Each robot looks forward and back with a stereo camera on its mast, and each camera needs a closed case: 100 a year. Zero is the mast's axis at the camera's height, with z outward.

- The mast's surface is a half cylinder of 23 mm radius whose crown is at z 38. It has a 14 mm cable hole at the centre and M3 threads 35 mm above and below.
- The camera board sits with its back at z 60. It is fixed at heights +14 and −22, has lenses at +30 and −40, and is 24 mm wide.
- A dark window, 2 mm thick, closes the front with its face at z 78.
- The case should be no wider than the mast's 46 mm.

The camera and its cable weigh little. Rain runs down the mast, and the sheet edge of the cable hole must not cut the cable.

The case has a curved back, a deep pocket and inner posts. PA12 powder printing makes them together, without a mould.

The outline is an oval, 46 mm wide like the mast and 116 mm high, which takes both lenses and leaves the two mounting screws inside. Walls are 2.5 mm. The back is a saddle that wraps 5 mm round the mast and stops the case from turning. Over the mast's crown the floor is 3 mm thick.

Two 6 mm posts rise from the floor to z 60 and hold the board, with 1.7 mm pilot holes for small tapping screws. A step 2 mm deep in the rim takes the window flush, so it can be sealed all round.

In the middle of the back, a 13.6 mm spigot enters the mast's cable hole. It lines the sharp edge and centres the case, and its 11 mm bore passes the cable. No cable shows outside.

The saddle is sealed to the mast with neutral-cure silicone. On a bare saddle, water that creeps behind it reaches the two screw holes and the 0.2 mm gap round the spigot, and through them the case and the inside of the mast. Just before the case is screwed on, a 2 mm bead is laid on the saddle round the spigot and round each screw hole. The screws press it flat, and what oozes out at the edges is wiped off. The silicone also sticks the case to the mast: to take it off, one undoes the screws and cuts it loose with a thin blade, and it needs fresh beads when it goes back.

The model, in build123d:

```python
"""Camera pod. Its origin lies on the mast's axis; it looks along z, and y points up."""

from build123d import *

X, Y, Z = Vector(1, 0, 0), Vector(0, 1, 0), Vector(0, 0, 1)
SIDES = (-1, 1)  # below, above
CLEAR = {3: 3.4, 4: 4.5, 5: 5.5, 6: 6.6, 8: 9}  # ISO 273 clearance holes
SHEET = 2
MAST_W = 46
MAST_L = 76
MAST_WALL = 1.5
CAMERA_H = 116
CAMERA_BACK = 33
CAMERA_FACE = 78
POD_WALL, POD_FLOOR, CAMERA_SEAT, POD_SCREW, CAMERA_SCREWS, MAST_WIRE_D = 2.5, 41, 60, 35, (14, -22), 14


def at(origin, z_dir=Z, x_dir=None):
    """A place whose z points along z_dir; if that is square to Z, its y points along Z."""
    return Plane(origin, x_dir or (X if abs(z_dir.Z) == 1 else Z.cross(z_dir)), z_dir).location


def boss(d, zs, points=((0, 0),), mode=Mode.ADD):
    with Locations(*[(*tuple(p)[:2], sum(zs) / 2) for p in points]):
        Cylinder(d / 2, abs(zs[1] - zs[0]), mode=mode)


def holes(d, way, depth, points):
    """Holes along way, reaching depth to both sides of each point."""
    with Locations(*[at(p, way) for p in points]):
        Cylinder(d / 2, 2 * depth, mode=Mode.SUBTRACT)


def pod_section(inset, z):
    with BuildSketch(Plane.XY.offset(z)) as oval:
        SlotOverall(CAMERA_H - 2 * inset, MAST_W - 2 * inset, rotation=90)
    return oval.sketch


with BuildPart() as pod:
    extrude(pod_section(0, CAMERA_BACK), CAMERA_FACE - CAMERA_BACK)
    extrude(pod_section(POD_WALL, POD_FLOOR), CAMERA_FACE, mode=Mode.SUBTRACT)
    extrude(pod_section(1, CAMERA_FACE), -SHEET, mode=Mode.SUBTRACT)
    holes(MAST_W, Y, CAMERA_H, [(0, 0, (MAST_L - MAST_W) / 2)])  # saddle, sealed to the mast with silicone round spigot and screws
    boss(6, (POD_FLOOR, CAMERA_SEAT), [(0, y) for y in CAMERA_SCREWS])
    holes(1.7, Z, 7, [(0, y, CAMERA_SEAT) for y in CAMERA_SCREWS])
    holes(CLEAR[3], Z, POD_FLOOR, [(0, i * POD_SCREW) for i in SIDES])
    boss(MAST_WIRE_D - 0.4, (MAST_L / 2 - MAST_WALL - 2, POD_FLOOR))  # lines the hole in the mast
    holes(MAST_WIRE_D - 3, Z, POD_FLOOR, [(0, 0)])

result = pod.part
```
